Under each rack of a plate robot, a head holds two sliding shelves, one a side. This part closes one side of the head from below and is the floor that a shelf slides on. x is from the rack's middle, y to the rear, z from the head's underside.
- Two M4 screws into the head: x 74, y −55 and x 68.7, y 56.
- The stainless shelf is 54 mm wide about y 0 and moves 4 mm along x. Its tip, at x 61, bears 17.5 N downward.
- Plates 127.8 × 85.5 mm rise through the middle; arms pass in front and behind, within x 50.
- Room: x to 108 (the next head), y −65 to 70, z down to −15.
- Made for both sides, 800 a year. Spills and ethanol.

A flat plate does it: 5 mm 5052-H32 aluminium, laser-cut and hard anodised black, because a stainless shelf rubs on it.

The inner edge is at x 65.8, about 1.9 mm outside a centred plate and as near under the shelf's tip as that allows. In front the plate reaches in to x 56, and behind to x 50, so the arms have their way.

The shelf presses on the inner edge. Both screws lie close to that edge, and the outer part is pushed up against the head, which supports it. Between the screws, 111 mm apart, the 41.5 mm wide strip has I = 432 mm⁴. Even 30 N, with the shelf's leverage, bends it only about 0.03 mm.

The outline stays 0.7 mm inside the half pitch, and its rounded front corner has a 35 mm radius. With plain holes and two equal faces, the same piece turned over fits the other side.

The part in CadQuery (millimetres):

```python
"""Sole. z = 0 is the middle of its thickness, 2.5 mm below the head's underside."""

import cadquery as cq

CLEAR = {2.5: 2.9, 3: 3.4, 4: 4.5, 5: 5.5}  # clearance holes
DEPTH = 203
HOUSING = 68
RACK_PITCH, RACK_Y = 216, -138
HEAD_R = 35
HEAD_FRONT = -DEPTH - RACK_Y
MOUTH = 112
SOLE_T, SOLE_SCREWS = 5, [(74, -55), (68.7, 56)]
WALL_T = 1.5
SHAFT_X = 64.3
SHAFT_Y = 43.2
WALL_X, WALL_Y = SHAFT_X + WALL_T, SHAFT_Y + WALL_T


def outline(*corners):
    """A polygon plate, SOLE_T thick about XY; a corner's third number is its radius."""
    plate = (
        cq.Workplane("XY")
        .polyline([c[:2] for c in corners])
        .close()
        .extrude(SOLE_T / 2, both=True)
    )
    for x, y, radius in (c for c in corners if len(c) == 3):
        plate = plate.edges("|Z").edges(cq.selectors.NearestToPointSelector((x, y, 0))).fillet(radius)
    return plate


half, back = RACK_PITCH / 2 - 0.7, -RACK_Y - HOUSING - 5
sole = outline(
    (half, back, 2), (half, HEAD_FRONT + 0.5, HEAD_R), (MOUTH / 2, HEAD_FRONT + 0.5, 4), (MOUTH / 2, -WALL_Y), (WALL_X, -WALL_Y, 3),
    (WALL_X, WALL_Y, 3), (50, WALL_Y), (50, back, 2))
sole = (
    sole.faces(">Z")
    .workplane(origin=(0, 0, 0))
    .pushPoints(SOLE_SCREWS)
    .hole(CLEAR[4])
)

result = sole
```
